A plasma asher for wafers stands in a welded frame. This rail ties the frame's left and right sides together, at six places.

- It spans a clear gap of 485 mm between two flat, parallel faces. The frame members there are 25 mm wide.
- Two of its opposite sides finish flush with those members, because covers and a saddle are set from them.
- In the worst place, the vacuum chamber, its door and the matching network rest on a saddle at mid-length. Allow 500 N downward.
- The air is dry, and the nearest hot wall is at about 70 °C.
- It stays in the frame for life; nothing has to be taken off it.
- 180 are needed a year.

The rail has to fill a 485 mm gap, finish flush with 25 mm members and carry 500 N at its middle.

It is S235 tube, 25 mm square with a 2 mm wall, sawn square to 485 mm and welded in. At 25 mm it matches its neighbours, so both sides come flush without packing. The square ends butt flat against the members and need no shaping.

Taken as a beam on two free supports, with the whole load at one point, it sees 500 N x 485 mm / 4 = 61 N m. The section modulus is about 1,270 mm³, which gives 48 MPa against a yield of 235 MPa. The sag is about 0.4 mm. The welded ends and the wide saddle lower both figures.

The rail has no holes, so one sawn length serves all six places. It is powder-coated with the frame, after welding.

The part in FreeCAD (millimetres):

```python
"""Cross rail."""

import FreeCAD as App
import Part
from FreeCAD import Vector

WIDTH = 535
TUBE, TUBE_R = 25, 2
TUBE_WALL = 2
SPAN_X = WIDTH - 2 * TUBE


def slab(w, h, z0, z1, r=0):
    box = Part.makeBox(w, h, z1 - z0, Vector(-w / 2, -h / 2, z0))
    if r:
        middle = (z0 + z1) / 2
        corners = [e for e in box.Edges if abs(e.CenterOfMass.z - middle) < 0.01]
        box = box.makeFillet(r, corners)
    return box


def square_tube(long):
    """Frame tube along z."""
    outer = slab(TUBE, TUBE, -long / 2, long / 2, r=TUBE_R)
    inner = slab(TUBE - 2 * TUBE_WALL, TUBE - 2 * TUBE_WALL, -long / 2, long / 2)
    return outer.cut(inner)


rail = square_tube(SPAN_X)

result = rail
Part.show(result)
```
